This post joins two levels of a welded frame in a robot vehicle: the lower rail, and the deck rail that carries batteries, electronics and payload.

Requirements, measured up from the lower rail's top face:

- The deck rail's underside is at 75 mm, parallel to the lower rail and straight above it.
- Both rails are 25 mm square structural steel tube, 2 mm thick.
- In a bump the post carries up to 700 N, upward or downward. The rear shock adds 350 N fore and aft at the upper end.
- The joints must stay tight for the vehicle's life, in dry outdoor use.
- The frame is powder coated in one piece after it is joined.
- Two per vehicle, six a year.

Strength hardly matters here. Even as a free-standing post it would see 350 N x 75 mm = 26 N m, about 21 MPa in a 25 x 25 x 2 mm tube. What decides the section is the joint: the same S355 tube as the rails has the same width, so its sides run flush with theirs and it is welded without cutting to shape.

The post is sawn square to 75 mm, which sets the distance between the rails.

Welding closes both ends. Air trapped inside would expand and blow through the last of the weld, and again press on the seams in the coating oven. A 4 mm hole at mid-length, through one wall only, lets it out.

The part in build123d (millimetres):

```python
"""Rear post."""

from build123d import *

CLEAR = {3: 3.4, 4: 4.5, 5: 5.5, 6: 6.6, 8: 9, 10: 10.5}  # clearance holes
VENT = 4  # in tubes that welding closes
SLEEVE_D = 10
SLEEVE_PLAY = 0.2
TUBE, WALL, TUBE_R = 25, 2, 3
PLATE = 5
RAIL_X = 39
RAIL_Z = 160
NOSE_Y = 42.5
NOSE_GAP = 60
NOSE_BACK = NOSE_GAP + 2 * PLATE - NOSE_Y
HEAD_Z = 385
DECK_Z = 260
CASE_BOLT_X = 215
COLUMN_Y = 128
SWING_X = 100
POST_L = HEAD_Z - RAIL_Z - TUBE
REAR_POST_L = DECK_Z - RAIL_Z - TUBE
RUNG_L = 2 * RAIL_X - TUBE
TUBE_HOLES = {  # cross holes along y: place along the tube, diameter, through one wall or both
    "Lower rail": [(COLUMN_Y - NOSE_BACK, d, walls) for d, walls in ((CLEAR[6], 2), (SLEEVE_D + SLEEVE_PLAY, 1))],
    "Post": [(POST_L / 4, VENT, 1)],
    "Rear post": [(REAR_POST_L / 2, VENT, 1)],
    "Rung": [(RUNG_L / 2, VENT, 1)],
    "Bearer": [(CASE_BOLT_X - RAIL_X - TUBE / 2, d, walls) for d, walls in ((CLEAR[6], 2), (SLEEVE_D + SLEEVE_PLAY, 1))],
    "Brace": [(SWING_X, VENT, 1)],
}
length = REAR_POST_L
holes = TUBE_HOLES["Rear post"]

with BuildPart() as tube:
    with BuildSketch():
        RectangleRounded(TUBE, TUBE, TUBE_R)
        RectangleRounded(TUBE - 2 * WALL, TUBE - 2 * WALL, TUBE_R - WALL, mode=Mode.SUBTRACT)
    extrude(amount=length)
    for z, d, walls in holes:
        with BuildSketch(Plane.XZ.offset(TUBE / 2)):
            with Locations((0, z)):
                Circle(d / 2)
        extrude(amount=-TUBE * walls / 2, mode=Mode.SUBTRACT)

result = tube.part
```
